The front end of every wound motor tooth needs an insulating piece that carries the wire round the steel. There are 12 in a motor, so 600,000 a year.

Datum: end face of the steel, heights from the motor axis. The tooth is 3.5 wide, with a shoe 4.8 wide from the 14.3 bore radius to 14.75. Insulating paper, 0.18 thick, covers both flanks and stands out 0.4 past the end; its edges must be covered. A slot 3 x 1 and 1.05 deep, at height 21, is there to locate you.

The coil, 0.71 copper wire wound under tension, lies between heights 14.93 and 25.62. It builds up 2.0 at the bore side and 4.6 at the outside. Afterwards the tooth slides endways into a yoke, and whatever stands beyond 25.8 must pass a dovetail slot 2.85 wide at its neck and 1 deep. Hot epoxy is then moulded round it all.

The piece is small and thin, is pulled by wire and then sits in hot epoxy, so I injection-mould it in PPS-GF40.

The wire runs over a saddle 1 high with 0.6 corner radii, so it doesn't bend over a sharp steel edge. From 0.4 upwards the saddle is 3.86 wide, exactly tooth plus two papers, and covers the papers' ends.

On the bore side a cheek rises to 3.1, just above the wire there (1 + 2.0). On the outside a horn rises to 5.6, level with the full build. The horn is 2.6 wide and 0.8 thick, reaching height 26.42, so it passes the yoke's slot with 0.13 on each side.

A tenon, 2.96 x 0.96 and 0.85 long, drops into the tooth's slot with 0.04 play. It only locates the cap; the finished coil binds it down.

The model, in build123d:

```python
"""End cap. It traps the liners' ends, and its horn passes through the yoke's dovetail; z = 0 is the end of the stack."""

from build123d import *

MOULD_DRAFT = 0.5
BORE_D = 28.6
SHEET = 0.35
SHEETS = 70
STACK_L = SHEET * SHEETS
TOOTH_W, SHOE_W, SHOE_Y, YOKE_Y = 3.5, 4.8, 14.75, 25.8
LINER_T, LINER_OUT = 0.18, 0.4  # aramid paper lines the slots, and stands out at both ends of the stack
SADDLE_H, CHEEK_H, HORN = 1, 3.1, (2.6, 0.8)  # an end cap carries the turns on its saddle, between cheek and horn
TENON = (3, 1)
TENON_Y = 21
TENON_H = 0.85
TENON_PLAY = 0.04
COIL_Y = (SHOE_Y + LINER_T, YOKE_Y - LINER_T)
BUILD = 4.6


def tooth_section(shoe_y, root_y):
    with BuildSketch() as section:
        Rectangle(TOOTH_W, root_y, align=(Align.CENTER, Align.MIN))
        Rectangle(SHOE_W, shoe_y, align=(Align.CENTER, Align.MIN))
        Circle(BORE_D / 2, mode=Mode.SUBTRACT)
    return section.sketch


def tenon(height, play=0):
    """Locates an end cap in the tooth's last three sheets; z = 0 is the end of the stack."""
    with BuildPart() as peg:
        with BuildSketch(), Locations((0, TENON_Y)):
            SlotOverall(*[size - play for size in TENON], rotation=90)
        extrude(amount=-height)
    return peg.part


REAR_END, FRONT_END = [Rot(0, angle, 0) * Pos(0, 0, STACK_L / 2) for angle in (0, 180)]


def turn_outline(y, build=0):
    """Liners and saddles at a height, with a build of wire on them."""
    with BuildSketch(Plane.XZ.offset(-y)) as outline:
        RectangleRounded(TOOTH_W + 2 * (LINER_T + build), STACK_L + 2 * (SADDLE_H + build), SADDLE_H - LINER_OUT + build)
    return outline.sketch


inner, outer = COIL_Y
with BuildPart() as cap:
    extrude(REAR_END.inverse() * turn_outline(outer), outer - inner)
    split(bisect_by=Plane.XY.offset(LINER_OUT))
    extrude(tooth_section(SHOE_Y, outer), LINER_OUT)
    with BuildSketch(Plane.XY.offset(LINER_OUT)):
        add(tooth_section(inner, inner))
    extrude(amount=CHEEK_H - LINER_OUT)
    with BuildSketch() as horn, Locations((0, outer)):
        Rectangle(*HORN, align=(Align.CENTER, Align.MIN))
    extrude(amount=SADDLE_H)
    extrude(Pos(0, 0, SADDLE_H) * horn.sketch, BUILD, taper=MOULD_DRAFT)
    add(tenon(TENON_H, TENON_PLAY))

result = cap.part
```
